- Upright axle of a rubber guide wheel that rolls along the side of a pallet.
- Heights are above the floor, with the wheel in its normal place.
- Wheel: 35 to 105 mm high, on two 6202 bearings (15 mm bore) at 41 to 52 and 89 to 100. A loose spacer stands between their inner rings.
- Holder: a clamp with a 20.2 mm bore, from 169 to 232, in which one bolt presses from the side.
- The user must be able to raise the wheel by 65 mm or lower it by 25.
- Side load at the wheel's mid-height: 620 N.
- The wheel must come off from below for a change of tyre.
- Dusty floors; yearly need 300.

Bearings and clamp give the two diameters, so this is a plain turned bar of S235, zinc-plated, 298.5 mm long.

The 15 mm seat runs up to a shoulder at 100 mm, against which the upper inner ring bears. Everything above is 20 mm. When the wheel is raised by 65 mm the shoulder is at 165, still below the clamp, so the clamp always grips the full diameter. At the normal setting 108 mm stand above it.

The lower end stops 0.5 mm inside the bearing. A washer on an M6 screw can then pull both rings and the spacer against the shoulder. The thread is 14 mm deep.

A seat turned to 15.00 mm would be too tight for the wheel to come off: 0.008 mm of zinc on each side makes it 15.016, over the rings' bore of 15.00 at most. So the seat is turned to 14.96 mm before plating; it then ends at about 14.98 and the rings slide. The side load always presses on the same side of the inner rings, so they may sit loose under the screw.

The load is worst with the wheel lowered by 25 mm, 124 mm below the clamp: 620 × 124 / 785 = 98 MPa.

CAD program (CadQuery, mm):

```python
"""Feeler spindle. Seats for 6202 bearings."""

import cadquery as cq

FEELER_Z = 35
FEELER_TOP = 340
SLIP = 0.04  # how much smaller than a bearing's bore the seat is turned before zinc plating, for the inner rings to slide on


def blind(d, depth, point):
    """Tapped hole, upwards from the point: the thread to its depth, then the tap drill and its point."""
    core = d - {3: 0.5, 4: 0.7, 5: 0.8, 6: 1, 8: 1.25, 10: 1.5}[d]
    end = depth + d / 2
    return (
        cq.Workplane("XZ", origin=point)
        .polyline([(0, 0), (d / 2, 0), (d / 2, depth), (core / 2, depth), (core / 2, end), (0, end + 0.3 * core)])
        .close()
        .revolve(360, (0, 0), (0, 1))
    )


seat = (
    cq.Workplane("XY", origin=(0, 0, FEELER_Z + 6.5))
    .circle((15 - SLIP) / 2)
    .extrude(65 - 6.5)
    .faces("<Z").edges().chamfer(0.7)
)

body = (
    cq.Workplane("XY", origin=(0, 0, FEELER_Z + 65))
    .circle(20 / 2)
    .extrude(FEELER_TOP - FEELER_Z - 65)
    .faces("<Z").edges().chamfer(0.5)
    .faces(">Z").edges().chamfer(1.5)
)

result = body.union(seat).cut(blind(6, 14, (0, 0, FEELER_Z + 6.5)))
```
